Two seams of a small servo case must keep out splashing water and dust, to IP54. One seal should serve both, so we need 200,000 a year.

At each seam a plastic lip enters the next case part. Seen from above, and centred on the case, the lip is 37.2 by 17 mm, with each corner cut off at 45° by 4.9 mm and every resulting corner rounded to 2.5 mm. Round the lip runs a groove 0.64 mm wide, between the lip and the outer part's wall, and 1.2 mm high when the seam is closed. The groove's mouth opens by another 0.15 mm.

The seal must stay on the lip by itself while the case is put together, including upside down. Four small screws close the case, so keep the closing force low. It should also survive being opened for repair.

The seal has to grip the lip, fill a narrow groove and close softly. A ring moulded in silicone does this, as it is soft and keeps its spring. Moulding it to the lip's eight-sided path avoids a joint and stops it pulling away from the corners.

The section is a round cord of 0.9 mm. In the 0.64 mm groove it is squeezed sideways by 0.26 / 0.9 = 29 per cent. The squeeze is radial, so the screws do not have to hold it. The cord's area is 0.64 mm² against 0.77 mm² for the groove, so the rubber has somewhere to go and the seam can close fully.

The cord's centreline runs 0.32 mm outside the lip, in the middle of the groove. Its inner edge is then 0.13 mm inside the lip's face all round, so the ring stretches onto the lip and stays there. Its outer edge stands 0.77 mm out while the ring is free, but on the lip the whole cord lies outside the lip's face and reaches 0.9 mm out. That is 0.11 mm beyond the groove's 0.79 mm mouth, so the mouth's edge lands on the cord's round flank, 0.34 mm out from its middle. The flank slopes there at 49° to the seam, and the cord slides in only if its friction is below tan 49° = 1.15. Dry silicone can come near that and be nipped in the seam, so wipe the ring with a thin film of PFPE grease before closing the case; silicone grease would swell it.

The part in FreeCAD (millimetres):

```python
"""Case gasket."""

import math
import FreeCAD as App
import Part
from FreeCAD import Vector

LIP_L, LIP_W, LIP_CUT = 37.2, 17, 4.9  # the eight-sided lip at each seam, inside the screws
LIP_R = 2.5
CORD = 0.9
GLAND_W = 0.64


def lip_outline(grow=0.0):
    """The eight-sided outline of the lips, grown all round."""
    x, y = LIP_L / 2 + grow, LIP_W / 2 + grow
    c = LIP_CUT + grow * (2 - math.sqrt(2))
    r = LIP_R + grow
    points = [Vector(px, py, 0) for px, py in (
        (x, y - c), (x - c, y), (c - x, y), (-x, y - c),
        (-x, c - y), (c - x, -y), (x - c, -y), (x, c - y))]

    # each corner turns by 45 degrees and is rounded with an arc
    half = math.pi / 8
    arcs = []
    for i, p in enumerate(points):
        u = (points[i - 1] - p).normalize()
        v = (points[(i + 1) % len(points)] - p).normalize()
        w = (u + v).normalize()
        arcs.append((p + u * (r * math.tan(half)),
                     p + w * (r / math.cos(half) - r),
                     p + v * (r * math.tan(half))))

    edges = []
    for i, (start, middle, end) in enumerate(arcs):
        edges.append(Part.LineSegment(arcs[i - 1][2], start).toShape())
        edges.append(Part.Arc(start, middle, end).toShape())
    return Part.Wire(edges)


path = lip_outline(GLAND_W / 2)
first = path.Edges[0]
profile = Part.Wire([Part.makeCircle(CORD / 2, first.valueAt(first.FirstParameter), first.tangentAt(first.FirstParameter))])
gasket = path.makePipeShell([profile], True, False)

result = gasket
Part.show(result)
```
